Outside its rails, a round turntable deck is only an 8 mm plate, and people walk on it. Design the upright that supports this plate from below, from the rail's beam out to the rim.

Take the turning axis and the plate's underside as datum, with y across the rails. The beam's outer side is at y = 600, from 42 to 142 mm down, and the side of the rail's trough continues it flush up to the plate. The beam's corners are rounded to 16 mm and the trough's lower bend to 10 mm, so this side is flat only from 58 to 126 mm down, and again above 32 mm. The rim has a round wall, 185 mm deep, with its inner face at radius 1,119. The uprights stand square to the rails, 280 mm to each side of the turning axis.

Design load: 1.5 kN on the plate at the rim, with no help from the wall. It works in a damp pit, and everything round it is welded. We build 160 a year.

With the load at the rim, this is a cantilever from the beam, so it should be deepest at its root. A laser-cut plate of 8 mm S235 does that in one flat piece, welded to beam, deck and rim wall, then painted.

It is 482 mm long. The root is 140 mm deep, which uses nearly the whole side of trough and beam without hanging below it. Bending there is 1,500 × 482 / (8 × 140² / 6) = 28 MPa. The weld sees more, as the root stands off the rounded corners, by 8 mm at its lower end. On the beam's 68 mm flat alone, with a 4 mm throat on each side, it is 1,500 × 482 / (8 × 68² / 6) = 117 MPa, half the yield strength of S235. The outer end needs less, so the lower edge rises to 100 mm, still a long weld on the rim wall.

The outer end is cut square, though the wall curves. One face touches it and the other stands 2 mm off, which the weld fills.

The part in FreeCAD (millimetres):

```python
"""Rib. From the rail beam at x = 0 to the skirt, hanging from y = 0."""

from math import sqrt

import FreeCAD as App
import Part
from FreeCAD import Vector

SKIRT_R = 1125
SKIRT_T = 6
SKIRT_IN = SKIRT_R - SKIRT_T
GAUGE = 1000
RAIL = 50  # square bar
RAIL_Y = (GAUGE + RAIL) / 2
BEAM_W = 150
BEAM_OUT = RAIL_Y + BEAM_W / 2
CROSS_X = 280
RIB_T, RIB_H, RIB_TIP_H = 8, 140, 100


def chord(radius, offset):
    """Half the chord of a circle at that offset from its centre."""
    return sqrt(radius**2 - offset**2)


def profile(points):
    corners = [Vector(x, y, 0) for x, y in points]
    return Part.Face(Part.makePolygon(corners + corners[:1]))


length = chord(SKIRT_IN, CROSS_X + RIB_T / 2) - BEAM_OUT
rib = profile([(0, 0), (0, -RIB_H), (length, -RIB_TIP_H), (length, 0)]).extrude(Vector(0, 0, RIB_T))

result = rib
Part.show(result)
```
